The right wall of a ten-door phone cabinet also frames the hinge edge of five doors and stops them when they are flung open. Taking x inward from its outer face, y back from the front and z up from the bench, the openings end at x = 20, are 112 mm high and have sills at z = 22, 154, 286, 418 and 550; the hinge axis is at x = 25.15, y = 11.95, each door has a rolled edge of 3.95 mm radius about it with its flat face tangent to the front of that roll, and it must open at least 85 degrees before pressing here with 1,110 N along 109 mm of height. Front bars 20 mm high end at x = 18, the top one mitred from (2, 680) to (18, 664), floor and back flanges lie at x = 1.2, rivet heads below the cabinet reach z = 0.9, and 400 walls a year go to dry indoor sites.

The open-door stop is simply the folded front edge, so no separate buffer is needed. Its 2 mm outside radius meets the flat door face at about 97 degrees and spreads the load as a line: 1,110/109 = 10 N/mm.

From that edge a jamb runs 16 mm back, just past the rolled door edge, which ends at 15.9 mm. The gap between them is 1.2 mm. The jamb is notched 20.5 mm high at each bar, so the 20 mm bars drop into place and lie flush.

Wall, 20 mm upright and jambs are one laser-cut sheet of 1 mm DC01, folded on a press brake, which suits 400 a year without dies. A 15 mm flange under the wall is the foot and lifts the rivet heads clear. Powder coating follows welding.

CAD program (OpenSCAD, mm):

```openscad
// Right side. Here x runs outward from the middle of the cabinet, and the wall's outer face is x = 155; y and z are the brief's.

$fn = 96;

WIDTH = 310;
HEIGHT = 680;
DEPTH = 200;
COLUMNS = 2;
ROWS = 5;
OPENING_W = 125;
OPENING_H = 112;
BAR = 20;
SHELL_T = 1;
BEND_R = 1;
FLANGE = 15;  // lap for spot welds
RELIEF = 1;  // the room left beside it
LAP_PLAY = 0.2;  // under each flange, so that the jig sets the front; the electrodes close it
PLAY = 0.5;
JAMB_DEPTH = 16;
PITCH_X = OPENING_W + BAR;
PITCH_Z = OPENING_H + BAR;
COLUMN_X = [for (i = [0 : COLUMNS - 1]) (i - (COLUMNS - 1) / 2) * PITCH_X];
SHELL_BEND = BEND_R + SHELL_T;
FOOT_Z = SHELL_BEND;  // the sides are folded under, and hold the front off the floor
TOP_Z = SHELL_BEND + HEIGHT;
HEAD_Z = TOP_Z - BAR;
BAR_L = OPENING_W + 2 * SHELL_BEND;
FLANGE_Y = DEPTH - SHELL_T - LAP_PLAY;
FLANGE_FRONT = SHELL_BEND + RELIEF;
FLANGE_REAR = FLANGE_Y - SHELL_BEND - RELIEF;
MITRE_OUT = [WIDTH / 2 - SHELL_BEND, TOP_Z - SHELL_BEND];
MITRE_IN = [COLUMN_X[COLUMNS - 1] + BAR_L / 2, HEAD_Z + SHELL_BEND];

jamb_x = COLUMN_X[COLUMNS - 1] + OPENING_W / 2;
x = WIDTH / 2;
rear = DEPTH - SHELL_BEND;
eps = 0.01;

// Points of a quarter bend about c, from angle a to angle b
function bend(c, r, a, b) =
    let (n = $fn / 4)
    [for (i = [0 : n]) let (t = a + (b - a) * i / n) c + r * [cos(t), sin(t)]];

// The side wall with its upright; it laps the top's flange, as a shell in one piece would hit the brake's ram
module wall() {
    jamb_bend = [jamb_x + SHELL_BEND, SHELL_BEND];
    side_bend = [x - SHELL_BEND, SHELL_BEND];
    translate([0, 0, FOOT_Z])
        linear_extrude(MITRE_OUT[1] - FOOT_Z)
            polygon(concat(
                [[jamb_x, JAMB_DEPTH]],
                bend(jamb_bend, SHELL_BEND, 180, 270),
                bend(side_bend, SHELL_BEND, 270, 360),
                [[x, rear], [x - SHELL_T, rear]],
                bend(side_bend, BEND_R, 360, 270),
                bend(jamb_bend, BEND_R, 270, 180),
                [[jamb_x + SHELL_T, JAMB_DEPTH]]
            ));
}

// Its folds are notched for the bars, which lie flush in it and take their height from it
module notches() {
    for (i = [0 : ROWS])
        translate([
            COLUMN_X[COLUMNS - 1] - BAR_L / 2,
            -eps,
            FOOT_Z + HEIGHT / 2 + (i - ROWS / 2) * PITCH_Z - (BAR + PLAY) / 2
        ])
            cube([BAR_L, JAMB_DEPTH + 2 * eps, BAR + PLAY]);
}

module mitre() {
    translate([0, SHELL_T + eps, 0])
        rotate([90, 0, 0])
            linear_extrude(SHELL_T + 2 * eps)
                polygon([
                    MITRE_OUT + [eps, eps],
                    [MITRE_IN[0] - eps, MITRE_OUT[1] + eps],
                    MITRE_IN - [eps, eps]
                ]);
}

// the cabinet stands on this flange
module foot() {
    foot_bend = [x - SHELL_BEND, SHELL_BEND];
    translate([0, FLANGE_REAR, 0])
        rotate([90, 0, 0])
            linear_extrude(FLANGE_REAR - FLANGE_FRONT)
                polygon(concat(
                    [[x - FLANGE, 0]],
                    bend(foot_bend, SHELL_BEND, 270, 360),
                    [[x, FLANGE], [x - SHELL_T, FLANGE]],
                    bend(foot_bend, BEND_R, 360, 270),
                    [[x - FLANGE, SHELL_T]]
                ));
}

union() {
    difference() {
        wall();
        notches();
        mitre();
    }
    foot();
}
```
